Gloved users tighten this by hand to clamp two glass syringes under a steel bar. Datum: the bar's upper face, on the stud's axis.
- The bar is 2 mm thick with a 9 mm hole. Its flat middle reaches 11.7 mm to each side of the axis, then rises at 45° to a height of 13 mm.
- An M6 stud is fixed in the piece and screws into the block below.
- An M6 thumb nut, 15.5 mm across, is tightened against the piece from under the bar. The bar must still turn freely between them, and lift with them.
- Tightening torque is about 250 N·mm. Loading a syringe takes 24 turns, so it must also spin easily between two fingers.
- It is wiped with 70% ethanol.
- The yearly need is 1,000.

Every surface except the knurl is round about one axis, so this is a lathe part. I choose 303 stainless, which cuts well and needs no coating that ethanol or gloves could wear off.

The bar rises on both sides and would crowd the fingers. I therefore put the grip at the top: a head of 15.5 mm diameter with 12 mm of knurl, starting 7 mm above the bar and ending at 19 mm, 6 mm above the bar's humps. At that diameter 250 N·mm needs 32 N at the rim, and a small head is quick to spin. A 10 mm neck joins it to a 13 mm foot, which presses on the flat of the bar.

Below the foot is a boss, 8.5 mm in diameter and 2.4 mm long. The thumb nut locks against its end, which leaves the 2 mm bar 0.4 mm of play, so it can turn. The M6 thread starts in the boss and runs on into the body, so that the stud is bonded over about 10 mm.

CAD program (FreeCAD, mm):

```python
"""Clamp knob."""

from math import radians, tan

import FreeCAD as App
import Part
from FreeCAD import Vector

PLATE = 2
BREAK = 0.6
KNOB_D, KNOB_H, KNURL_H, KNOB_NECK, KNOB_FOOT, KNOB_FOOT_H = 15.5, 19, 12, 10, 13, 4.5
KNURLS, KNURL_DEPTH = 60, 0.2
KNOB_THREAD = 6
BOSS_D = 8.5
BOSS_H = PLATE + 0.4
TAPPED = {3: (7, 9), 4: (10, 12.5), 6: (10, 13)}  # blind holes: depth of thread and of tap drill
TAP_DRILL = {2.5: 2.05, 3: 2.5, 4: 3.3, 6: 5}
CHAMFER = 0.4
UP = Vector(0, 0, 1)


def turned(profile):
    """A round body from its (radius, z) corners."""
    points = [Vector(r, 0, z) for r, z in profile]
    face = Part.Face(Part.makePolygon(points + points[:1]))
    return face.revolve(Vector(0, 0, 0), UP, 360)


head, neck, foot = KNOB_D / 2, KNOB_NECK / 2, KNOB_FOOT / 2
boss, thread, drill = BOSS_D / 2, KNOB_THREAD / 2, TAP_DRILL[KNOB_THREAD] / 2
depth, drilled = TAPPED[KNOB_THREAD]

# the outside from the top down to the boss, then up the tapped hole to the drill's point
body = turned([(0, KNOB_H), (head - BREAK, KNOB_H), (head, KNOB_H - BREAK), (head, KNOB_H - KNURL_H),
               (neck, KNOB_H - KNURL_H), (neck, KNOB_FOOT_H), (foot, KNOB_FOOT_H), (foot, CHAMFER), (foot - CHAMFER, 0),
               (boss, 0), (boss, -BOSS_H), (thread, -BOSS_H),
               (thread, depth), (drill, depth), (drill, drilled), (0, drilled + drill / tan(radians(70)))])

corners = [Vector(head + KNURL_DEPTH, 0, KNOB_H), Vector(head, KNURL_DEPTH, KNOB_H),
           Vector(head - KNURL_DEPTH, 0, KNOB_H), Vector(head, -KNURL_DEPTH, KNOB_H)]
groove = Part.Face(Part.makePolygon(corners + corners[:1])).extrude(Vector(0, 0, -KNURL_H))
grooves = [groove.rotated(Vector(0, 0, 0), UP, 360 * i / KNURLS) for i in range(KNURLS)]

result = body.cut(grooves)
Part.show(result)
```
